Home and limit sensors on a linear slide must be movable along the base and stay put once set, which takes three holders per slide, or 1,800 a year. The base's side has a groove for M5 square nuts, centred 31.5 mm above the underside, and each slot sensor is fixed by two M3 x 6 screws, 19 mm apart at a height of 50 mm, through ears 3.2 mm thick. The sensor's slot is centred 6.7 mm from its back and has to stand 9.7 mm from the base's side; loads are only the sensor's 18 g and its lead, in a dry workshop.

The slot's position leaves 9.7 - 6.7 = 3 mm between sensor and base, so a flat sheet of 3 mm does the job with no bend. It is laser cut from DC01 and zinc plated.

Two 5.5 mm holes, 18 mm apart, take screws into the groove's nuts. With two of them the plate cannot turn, and it slides along the groove when they are loose. The sensor's holes lie 18.5 mm higher and are tapped M3 in the sheet, since no nut would fit behind it. A 6 mm screw passes the 3.2 mm ear and enters 2.8 mm, so its tip stays off the base.

The outline is 32 x 32 mm with 3 mm corners, just large enough to surround the four holes.

The model, in FreeCAD:

```python
"""Sensor bracket.

Y runs up and Z out from the base's side. The origin is on that side, midway between the two groove screws and 31.5 mm above the base's underside.
"""

import FreeCAD as App
import Part
from FreeCAD import Vector

BOTH = (-1, 1)
CLEAR = {3: 3.4, 4: 4.5, 5: 5.5, 6: 6.6}
GROOVE_Z = (8, 31.5)
SENSOR_Z = 50
SENSOR_HOLE_X = 9.5
HOLDER_W, HOLDER_T, HOLDER_LOW, HOLDER_HIGH, HOLDER_R, HOLDER_HOLE_X = 32, 3, -7.5, 24.5, 3, 9
HOLDER_RISE = SENSOR_Z - GROOVE_Z[1]


def drill(shape, places, d, depth):
    holes = [Part.makeCylinder(d / 2, depth, Vector(x, y, z - depth)) for x, y, z in places]
    return shape.cut(holes)


bracket = Part.makeBox(HOLDER_W, HOLDER_HIGH - HOLDER_LOW, HOLDER_T, Vector(-HOLDER_W / 2, HOLDER_LOW, 0))
corners = [e for e in bracket.Edges if e.BoundBox.ZLength > HOLDER_T / 2]
bracket = bracket.makeFillet(HOLDER_R, corners)
bracket = drill(bracket, [(s * HOLDER_HOLE_X, 0, HOLDER_T) for s in BOTH], CLEAR[5], HOLDER_T)
bracket = drill(bracket, [(s * SENSOR_HOLE_X, HOLDER_RISE, HOLDER_T) for s in BOTH], 3, HOLDER_T)

result = bracket
Part.show(result)
```
